Please design the plate that stops three planet gears from sliding off their pins in a wheel drive's gearbox. It turns with the carrier at 225 r/min, in grease.

The datum is the top of the carrier's three posts, z = 0, with the gears on the -z side. The posts are 10 mm across, on a 51 mm circle at 60°, 180° and 300°, each with an M3 thread 8.5 mm deep. The 6 mm planet pins stand at 18.8 mm radius, at 0°, 120° and 240°, and reach z = 1.7. Thrust washers of 14 mm bear on the plate round them. A 9.4 mm pinion is pushed through the centre at assembly.

A fixed wall lies at z = 4.2, inside a 70 mm round recess. The pins are held firmly in the carrier and carry the torque, so the plate sees only light axial push. 10,000 a year.

With only a light axial push to hold, a flat steel disc is enough: 3 mm S355, pierced and blanked. At z = 3 it clears the fixed wall by 1.2 mm. That leaves no height for screw heads, so the three M3 screws are countersunk flush. The countersinks are 6.72 mm wide and 1.66 mm deep, which leaves 1.34 mm of straight hole.

The disc is 62 mm across. It covers the posts, whose outer edges lie at 30.5 mm radius, and runs 4 mm clear of the recess.

The pin holes are 6.3 mm on 6 mm pins. The pins are already fixed in the carrier, and a close hole would fight them. The 12 mm centre hole lets the pinion through with 1.3 mm to spare all round.

The part in build123d (millimetres):

```python
"""Carrier plate."""

import math
from build123d import *

CARRIER = 62
POST_CIRCLE = 51
PLATE_THICK, PLATE_BORE, PLATE_PIN_HOLE = 3, 12, 6.3  # the plate only keeps planets and washers on their pins
PLATE_CLEAR = 3.4
PLATE_SINK = 6.72
MODULE = 0.8
PLANET_TEETH = 37
RING_TEETH = 84
PLANETS = 3
ORBIT = MODULE * (RING_TEETH - PLANET_TEETH) / 2


def polar(radius, degrees):
    return radius * math.cos(math.radians(degrees)), radius * math.sin(math.radians(degrees))


PINS = [polar(ORBIT, 360 * k / PLANETS) for k in range(PLANETS)]
POSTS = [polar(POST_CIRCLE / 2, 360 * (k + 0.5) / PLANETS) for k in range(PLANETS)]


def on_face(points, z, facing=1):
    return [Location(Plane((x, y, z), x_dir=(1, 0, 0), z_dir=(0, 0, facing))) for x, y in points]


with BuildPart() as plate:
    with BuildSketch():
        Circle(CARRIER / 2)
        Circle(PLATE_BORE / 2, mode=Mode.SUBTRACT)
        with Locations(*PINS):
            Circle(PLATE_PIN_HOLE / 2, mode=Mode.SUBTRACT)
    extrude(amount=PLATE_THICK)
    with Locations(*on_face(POSTS, PLATE_THICK)):
        CounterSinkHole(PLATE_CLEAR / 2, PLATE_SINK / 2, counter_sink_angle=90)

result = plate.part
```
